At both ends of each runway of a gantry robot, the travelling bridge must meet something solid. It stands on a steel pad 36 mm wide, 60 mm long and 12 mm thick, and is struck horizontally by a shock absorber with a 14 mm rod and a 25 mm body, whose axis is 25.5 mm above the pad. The absorber limits the blow to 10 kN. The bridge's saddle passes 41.5 mm above the pad, and a worn or bent stop should be quick to change. With four to a machine, 240 are needed a year.

A round post needs no turning into line when it is fitted, and is quick to make on a lathe from S235 bar. One M12 screw down its middle holds it, so it is quick to change.

It is 38 mm high, 3.5 mm below the passing saddle. The head is 40 mm across and 24 mm high, so the rod strikes it well between its edges. The neck is 32 mm, to stand fully on the 36 mm pad. The screw's head is sunk 12.5 mm, out of the saddle's way.

The blow tips the post with 10 kN x 25.5 mm = 255 N m. Over the neck's 16 mm radius that pulls the screw with 16 kN, or 190 MPa. The neck itself sees 82 MPa at its foot. Friction may not hold all 10 kN; the post can then shift 0.75 mm in its 13.5 mm hole before the screw bears.

The part in build123d (millimetres):

```python
"""Stop post."""

from typing import NamedTuple
from build123d import *

UP = (0, 0, 1)
HANGING = (Align.CENTER, Align.CENTER, Align.MAX)
CLEARANCE = {5: 5.5, 6: 6.6, 8: 9, 10: 11, 12: 13.5, 16: 17.5}
COUNTERBORE = {6: 11, 8: 14, 10: 18, 12: 20}
COUNTERSINK = 2.24  # head of ISO 10642, in diameters
LEAD_IN = 0.5


class Holes(NamedTuple):
    """Like holes: their mouths, the way these look, and what the holes are for."""

    at: list
    out: tuple
    d: float
    depth: float
    kind: str = "plain"  # plain, tapped, reamed or bored
    screw: int = 0
    seat: float = 0  # depth of a counterbore
    sunk: bool = False
    blind: bool = False
    pitch: float = 0

    @property
    def drilled(self):
        """How deep the drill's full diameter goes."""
        return self.depth + self.blind * (2.5 * self.pitch or 0.5)


def clear(screw, at, out, depth, flush=False, **more):
    """Clearance holes; flush: counterbored for the socket head."""
    return Holes(at, out, CLEARANCE[screw], depth, screw=screw, **{"seat": flush * (screw + 0.5), **more})


def facing(point, out):
    """A place at the point, with its z along out."""
    return Location(Plane(point, z_dir=out))


POST_D, POST_HEAD, POST_NECK, POST_CHAMFER = 40, 24, 32, 3
POST_HEIGHTS = {"Stop post": 38, "Short stop post": 28}  # on the runways, and on the bridge
POST_HOLES = {name: clear(12, [(0, 0, height)], UP, height, flush=True) for name, height in POST_HEIGHTS.items()}
PLATE_R = 5


def drill(table):
    """Cuts the holes into the part that is being built."""
    for holes in table.values() if isinstance(table, dict) else table:
        with Locations(*[facing(p, holes.out) for p in holes.at]):
            r = holes.d / 2
            Cylinder(r, holes.depth, align=HANGING, mode=Mode.SUBTRACT)
            if holes.blind:
                Cylinder(r - (holes.pitch or 0.2) / 2, holes.drilled, align=HANGING, mode=Mode.SUBTRACT)
            if holes.seat:
                Cylinder(COUNTERBORE[holes.screw] / 2, holes.seat, align=HANGING, mode=Mode.SUBTRACT)
            if holes.sunk or holes.kind in ("reamed", "bored"):
                mouth = COUNTERSINK * holes.screw / 2 if holes.sunk else r + LEAD_IN
                Cone(r, mouth, mouth - r, align=HANGING, mode=Mode.SUBTRACT)


def outline(points, radius=PLATE_R, plane=Plane.XY):
    with BuildSketch(plane) as sketch:
        Polygon(*points, align=None)
        if radius:
            fillet(sketch.vertices(), radius)
    return sketch.sketch


def turned(points, plane=Plane.XZ):
    """Half a section, as (radius, height), for a revolve about z."""
    return outline(points, 0, plane)


def stepped(bottom, *steps):
    """Half the section of a shaft or a room, from its bottom and each step's (diameter, top)."""
    heights = [bottom, *(top for _, top in steps)]
    return turned([(0, bottom), *((d / 2, z) for (d, top), low in zip(steps, heights) for z in (low, top)), (0, heights[-1])])


name = "Stop post"

height = POST_HEIGHTS[name]
with BuildPart() as part:
    revolve(stepped(0, (POST_NECK, height - POST_HEAD), (POST_D, height)), Axis.Z)
    chamfer(part.edges().filter_by(GeomType.CIRCLE).sort_by(Axis.Z)[-1], POST_CHAMFER)
    drill([POST_HOLES[name]])

result = part.part
```
